- Weather cover for the satellite receiver and compass on a drone's tail. Signals must pass through it from above.
- Datum: centre of the box's rim, in the joint plane with its base; tail at +y.
- Base: rim 54 x 65 mm with chamfered corners. A tongue 1 mm thick stands 2 mm up, its outer face 1.2 mm inside the rim, and is bedded in sealant.
- Two posts in the base end at z 10, at x ±17, y 13.5. They pass 2.2 mm thread-forming screws from below, which stand 4.5 mm out.
- Below the cap lies the receiver. Its 3.5 mm lead loops up to z 8.5 between y -23 and y 1.
- Rain, sun and handling; no other load.
- 500 a year.

Receiver and compass need a cover that is neither conductive nor magnetic, and this one lives in the sun. ASA does both and moulds well.

- The rim is rebated to about 1 mm so that it laps outside the base's tongue. Water running down the wall then passes the joint on the outside, and 0.15 mm is left for sealant.
- The screws come from below into two 5 mm bosses with blind 1.75 mm holes, 7 mm deep. The roof has no hole in it.
- The roof stands 21 mm above the joint at its middle, well clear of the looped lead. It falls 9° towards the tail, so rain runs off.
- Walls are about 2.2 mm. The sides lean inward above the rim, which lets the cap leave a plain two-part mould, gated on its rim.

The model, in build123d:

```python
"""Receiver cap. The brief's datum, the rim's centre in the joint plane, lies here at (0, 192.5, 47)."""

from math import sqrt
from build123d import *

PILOT_HOLE, SCREW_BOSS = 1.75, 5  # for 2.2 mm thread-forming screws
BOX_SEAM = 47
BOX_WALL = 2.2
BOX_RIM = (54, 160, 225)
BOX_ROOF = (51, 172, 224)
BOX_TOP, BOX_SLOPE, BOX_CORNER, BOX_BEVEL = 68, 9, 4, 2.2
BOX_BAND, BOX_LEDGE = 3, 0.8  # the cap's rim, and the bevel above it
BOX_LAP, BOX_TONGUE = 2, 1  # the base's tongue laps inside that rim, in sealant
CAP_SCREWS = [(-17, 206), (17, 206)]
CAP_POST = 57
GLUE = 0.15
UP = (Align.CENTER, Align.CENTER, Align.MIN)


def at_height(points, z):
    return [(x, y, z) for x, y in points]


def box_section(size, z, inset=0, slope=0):
    width, start, end = size
    with BuildSketch() as sketch:
        Rectangle(width - 2 * inset, end - start - 2 * inset)
        chamfer(vertices(), BOX_CORNER - inset * (2 - sqrt(2)))
        fillet(vertices(), 1.2)
    return Pos(0, (start + end) / 2, z) * Rot(X=-slope) * sketch.face()


band, lap, rebate = BOX_SEAM + BOX_BAND, BOX_SEAM + BOX_LAP + GLUE, BOX_WALL - BOX_TONGUE - GLUE
with BuildPart() as room:
    loft([box_section(BOX_RIM, BOX_SEAM, rebate), box_section(BOX_RIM, lap, rebate + 0.05)])
    loft([box_section(BOX_RIM, lap, BOX_WALL + BOX_LEDGE / 2), box_section(BOX_ROOF, BOX_TOP - BOX_BEVEL - 1, BOX_WALL, BOX_SLOPE),
          box_section(BOX_ROOF, BOX_TOP - BOX_WALL, BOX_BEVEL + 1.3, BOX_SLOPE)], ruled=True)
    with Locations(at_height(CAP_SCREWS, CAP_POST)):
        Cone(SCREW_BOSS / 2, SCREW_BOSS / 2 + 0.2, BOX_TOP - CAP_POST, align=UP, mode=Mode.SUBTRACT)
with BuildPart() as part:
    loft([box_section(BOX_RIM, BOX_SEAM), box_section(BOX_RIM, band, 0.05), box_section(BOX_RIM, band + BOX_LEDGE, BOX_LEDGE),
          box_section(BOX_ROOF, BOX_TOP - BOX_BEVEL, 0, BOX_SLOPE), box_section(BOX_ROOF, BOX_TOP, BOX_BEVEL, BOX_SLOPE)], ruled=True)
    add(room, mode=Mode.SUBTRACT)
    with Locations(at_height(CAP_SCREWS, CAP_POST)):
        Cylinder(PILOT_HOLE / 2, 7, align=UP, mode=Mode.SUBTRACT)

result = part.part
```
